This part joins the front cross tube of an exercise machine to the end of its spine. The cross tube is 50 mm in diameter with its axis 33 mm above the floor; the spine is 50 mm wide and reaches from 20 to 60 mm above the floor, and its end can be cut to suit. Two M10 bolts with 25 mm washers pass through the cross tube 60 mm either side of the middle, pointing rearward and 25° upward, and a spanner must reach their nuts beside the spine. The joint carries about 1 kN downward and a sideways rocking moment of about 100 N m, indoors, with some sweat. 20,000 are needed a year.

The joint has to spread a tube's load into the end of another tube and still unbolt. I wrap a 3 mm strip of S235 round the cross tube: 25 mm inside radius, 150° of arc, 170 mm long. It is stamped, pressed to the curve, welded to the spine's coped end and powder-coated with the frame.

The arc is centred on the bolt direction, 25° up. The spine's middle lies 7 mm above the tube's axis, so this tilt also puts the spine's end near the middle of the arc, with strip left above and below for the weld.

Rocking loads the bolts with 100 N m / 0.12 m, about 830 N, upward at one and downward at the other. As they lie 25° from level, that is about 350 N along each bolt and 750 N across it, which is little for M10. The 11 mm holes lie 25 mm from the strip's ends, so the washers don't overhang them, and 22 mm stays free between washer and spine for the weld and a spanner.

The model, in OpenSCAD:

```openscad
// Front saddle. The origin is on the cross tube's axis, midway along it; y runs along the tube, and z along the bolts, rearward and 25° up.

$fn = 96;

SIDES = [-1, 1];

SHEET = 3;
STABILISER = [50, 1.5];
SADDLE_R = STABILISER[0] / 2 + SHEET;
SADDLE_ARC = 150;
FRONT_SADDLE_Y = 85;
BOLT_Y = 60;

// A strip pressed round the y axis, r to its outside.
module make_arch(r, t, arc, half) {
    inner = r - t;
    steps = ceil($fn * arc / 360);
    angles = [for (i = [0 : steps]) arc * (i / steps - 1 / 2)];

    rotate([90, 0, 0])
        linear_extrude(height = 2 * half, center = true)
            polygon(concat(
                [for (a = angles) r * [sin(a), cos(a)]],
                [for (a = angles) inner * [-sin(a), cos(a)]]
            ));
}

module bolt_holes() {
    for (s = SIDES)
        translate([0, s * BOLT_Y, 0])
            cylinder(h = SADDLE_R + 1, d = 11);
}

difference() {
    make_arch(SADDLE_R, SHEET, SADDLE_ARC, FRONT_SADDLE_Y);
    bolt_holes();
}
```
